This gear sits on a servo motor's shaft and drives a large wheel in a robot joint. Positions are measured from the motor's flange face along the shaft.

- Shaft: 24 across, ending at 40, with a shoulder at 6. Key 8 × 7 × 28, from 10 to 38. M8 thread in the shaft's end for a screw with a washer 30 across.
- Wheel: 96 teeth, module 2, 20°, from 22 to 40, with its axis 126 away.
- Room: a pocket 70 across, ending at 43; washer and screw have their own pocket beyond.
- Torque 24 N m at peak in both directions; 3,500 rpm; brakes and starts all day.
- Runs in grease.
- The gear must not creep along the shaft.
- 800 a year, two in each robot.

At 126 mm centres a 96-tooth wheel of module 2 needs a 30-tooth mate, 64 across the tips. It leaves 3 mm all round in the pocket.

The teeth run from 20 to 41, so they cover the wheel's whole width with 1 to 2 mm over. A plain hub, 42 across, fills the way back to the shaft's shoulder. It lies below the 55 mm tooth root, so the hob runs out freely.

The gear ends 1 mm beyond the shaft. The end washer therefore presses on the gear and not on the shaft, and clamps it against the shoulder. The key carries the torque: 24 / 0.012 = 2 kN. Over the key's 20 mm of straight side and 3 mm of height in the hub that is 33 MPa.

42CrMo4 is bought tempered, turned, broached and finish hobbed. With no later hardening, bore and teeth stay true to each other.

CAD program (CadQuery, mm):

```python
"""Pinion."""

import math
import cadquery as cq

KEYWAY = {2: (1.2, 1), 3: (1.8, 1.4), 5: (3, 2.3), 6: (3.5, 2.8), 8: (4, 3.3)}  # DIN 6885, by the key's width: depth in the shaft and in the hub


def polar(r, degrees):
    return r * math.cos(math.radians(degrees)), r * math.sin(math.radians(degrees))


SHAFT = 24
SHAFT_LENGTH = 40
KEY = (8, 7, 28)  # wide, high, long
SHOULDER = 6


def keyway_top(shaft, key):
    return shaft / 2 + KEYWAY[key[0]][1]


def cut_keyway(body, shaft, key, start, end):
    """DIN 6885 keyway in a hub."""
    top = keyway_top(shaft, key)
    slot = cq.Workplane("XY", origin=(top / 2, 0, start)).box(top, key[0], end - start, centered=(True, True, False))
    return body.cut(slot)


MODULE = 2
PINION_TEETH = 30
BACKLASH = 0.1
CASE_SEAT = 68
PINION_TEETH_FROM = 20
PINION_END = SHAFT_LENGTH + 1
HUB_R = 42 / 2
TIP_R = MODULE * (PINION_TEETH + 2) / 2
BORE_R = SHAFT / 2
EDGE = 0.5


def gear(teeth, height):
    """Involute teeth of 20 degrees, the first on +x."""
    r, pressure = MODULE * teeth / 2, math.radians(20)
    base, root, tip = r * math.cos(pressure), r - 1.25 * MODULE, r + MODULE
    start = max(base, root)

    def involute(a):
        return math.tan(a) - a

    def half(at):
        return math.degrees(
            (math.pi * MODULE / 2 - BACKLASH) / (2 * r) + involute(pressure) - involute(math.acos(min(base / at, 1)))
        )

    def on(k, at, hand):
        return polar(at, 360 * k / teeth + hand * half(at))

    outline = cq.Workplane("XY").moveTo(*on(0, root, -1))
    for k in range(teeth):
        if k > 0:
            outline = outline.lineTo(*on(k, root, -1))
        if start > root:
            outline = outline.lineTo(*on(k, start, -1))
        outline = (
            outline.threePointArc(on(k, r, -1), on(k, tip, -1))
            .threePointArc(on(k, tip + 0.3, 0), on(k, tip, 1))
            .threePointArc(on(k, r, 1), on(k, start, 1))
        )
        if start > root:
            outline = outline.lineTo(*on(k, root, 1))
    return outline.close().extrude(height)


pinion = (
    cq.Workplane("XZ")
    .polyline([
        (HUB_R - EDGE, SHOULDER),
        (HUB_R, SHOULDER + EDGE),
        (HUB_R, PINION_TEETH_FROM),
        (TIP_R - EDGE, PINION_TEETH_FROM),
        (TIP_R, PINION_TEETH_FROM + EDGE),
        (TIP_R, PINION_END - EDGE),
        (TIP_R - EDGE, PINION_END),
        (BORE_R + EDGE, PINION_END),
        (BORE_R, PINION_END - EDGE),
        (BORE_R, SHOULDER + EDGE),
        (BORE_R + EDGE, SHOULDER),
    ])
    .close()
    .revolve(360, (0, 0, 0), (0, 1, 0))
    .intersect(gear(PINION_TEETH, CASE_SEAT))
)
pinion = cut_keyway(pinion, SHAFT, KEY, SHOULDER, PINION_END)

result = pinion
```
